- Links an emergency hand crank to a reel's shaft, but only while the crank is pushed in.
- Datum: the end of the reel's shaft, counting outward. That end is a tang 3 mm thick, 8 mm wide and 6 mm long.
- A one-way roller clutch with its own bearings, bore 8 mm, fills 8 to 30 mm. Its rollers run directly on the spindle.
- Inboard of the clutch the spindle has a 13 mm bore to itself. Pushed in, it may reach 5 mm past the datum.
- The crank arm is 4 mm thick, with its inner face at 38 mm at rest. A spring pushes it outward; the stroke is 6 mm.
- Torque: 50 N at 50 mm, or 2.5 N m.
- It may stand unused for years and must then work. 60 a year.

Clutch rollers would dent a soft shaft, so the spindle is 100Cr6, turned, hardened, and ground to 8 mm where they run. That stretch goes from 8 to 37 mm of its length and still covers the clutch when the spindle is pushed in 6 mm. Torsion there is 16 x 2,500/(π x 8³) = 25 MPa. It is highest at the flats, around the M4 thread: taken as a tube of 6 mm with a 4 mm bore, they see 16 x 2,500 x 6/(π x (6⁴ - 4⁴)) = 73 MPa, which is little for this steel.

Run up to the collar, the ground stretch would end in a sharp corner that no wheel can grind, so a relief groove 1 mm wide and 0.2 mm deep parts them. Torsion in it is 16 x 2,500/(π x 7.6³) = 29 MPa. At rest it lies under the clutch's inner end, and it is out by the time the slot reaches the tang. Its outer edge slopes, so that it doesn't catch on the way back.

The inner end is a 12 mm collar, 7 mm long. It stops against the clutch, so the spring can't push the spindle out, and it has room for a slot across it. The slot is 5 mm wide for a 3 mm tang, so it is easy to find by feel. At rest it stands 1 mm clear, and a full push brings 5 mm of engagement.

Two flats, 6 mm apart, drive the arm. They end 0.2 mm below its outer face, so the M4 screw's washer clamps the arm and not the spindle.

100Cr6 rusts, and 6 mm that stand outside the clutch at rest slide into it when the crank is pushed. Left bare for years, the spindle could jam. So it is coated when it is fitted with a rust-inhibiting lithium grease, free of graphite and molybdenum disulphide, which could let the clutch slip. At each change of source the crank is turned and pushed in, and the grease outside renewed; the service instructions must say so.

CAD program (FreeCAD, mm):

```python
"""Crank spindle. z runs outward from its inner end, which at rest lies 1 mm outward of the reel shaft's end."""

import math

import FreeCAD as App
import Part
from FreeCAD import Vector

PITCH = {3: 0.5, 4: 0.7, 5: 0.8, 6: 1, 8: 1.25, 10: 1.5, 12: 1.75}
POINT = math.tan(math.radians(31))  # length of a twist drill's point, in radii
REEL_OUT = 54
TANG_END = 114
TANG_W = 3
CRANK_STANDOFF = 60
CRANK_BRACKET_T = 4
CRANK_SEAT = REEL_OUT + CRANK_STANDOFF + CRANK_BRACKET_T
CRANK_FLANGE = (44, 8)
CRANK_PUSH = 6
CRANK_T = 4
CLUTCH_Z = CRANK_SEAT + 4
SPINDLE_D = 8
SPINDLE_Z = TANG_END + 1
SPINDLE_FLATS = 6
SPINDLE_RELIEF = (7.6, 1)  # diameter and width of the groove that lets the grinding wheel run out at the collar
CRANK_SPRING = dict(wire=1.2, outer=24, active_coils=3, free_length=40, fitted_length=26)
CRANK_ARM_Z = CRANK_SEAT + CRANK_FLANGE[1] + CRANK_SPRING["fitted_length"]


def tapped(at, d, depth):
    """A blind tapped hole, down from a point. Threads stand at their major diameter; the tap drill runs three pitches further."""
    r, core = d / 2, (d - PITCH[d]) / 2
    end = depth + 3 * PITCH[d]
    hole = turn([(0, -1), (r, -1), (r, depth), (core, depth), (core, end), (0, end + core * POINT)])
    hole.Placement = App.Placement(Vector(*at), App.Rotation(Vector(1, 0, 0), 180))
    return hole


def turn(profile):
    """Revolves an outline of (radius, height) about z."""
    points = [Vector(r, 0, z) for r, z in profile]
    half = Part.Face(Part.makePolygon(points + points[:1]))
    return half.revolve(Vector(0, 0, 0), Vector(0, 0, 1), 360)


def slab(xs, ys, zs):
    return Part.makeBox(*(abs(b - a) for a, b in (xs, ys, zs)), Vector(min(xs), min(ys), min(zs)))


def span(size, middle=0):
    return middle - size / 2, middle + size / 2


SPINDLE_COLLAR, SPINDLE_SHOULDER = CLUTCH_Z - SPINDLE_Z, CRANK_ARM_Z - SPINDLE_Z
SPINDLE_L, SPINDLE_SLOT = SPINDLE_SHOULDER + CRANK_T - 0.2, (TANG_W + 2, CRANK_PUSH - SPINDLE_Z + TANG_END)
SPINDLE_PROFILE = [(0, 0), (5.5, 0), (6, 0.5), (6, SPINDLE_COLLAR), (SPINDLE_RELIEF[0] / 2, SPINDLE_COLLAR),
                   (SPINDLE_RELIEF[0] / 2, SPINDLE_COLLAR + SPINDLE_RELIEF[1] - 0.2), (SPINDLE_D / 2, SPINDLE_COLLAR + SPINDLE_RELIEF[1]), (SPINDLE_D / 2, SPINDLE_L - 0.5), (SPINDLE_D / 2 - 0.5, SPINDLE_L), (0, SPINDLE_L)]
SPINDLE_HOLE = tapped((0, 0, SPINDLE_L), 4, 8)

spindle = turn(SPINDLE_PROFILE)
spindle = spindle.cut(slab(span(SPINDLE_SLOT[0]), span(20), (0, SPINDLE_SLOT[1])))  # takes the tang of the reel shaft
for side in (-1, 1):  # flats that drive the arm
    spindle = spindle.cut(slab((side * SPINDLE_FLATS / 2, side * SPINDLE_D), span(20), (SPINDLE_SHOULDER, SPINDLE_L)))
spindle = spindle.cut(SPINDLE_HOLE)

result = spindle
Part.show(result)
```
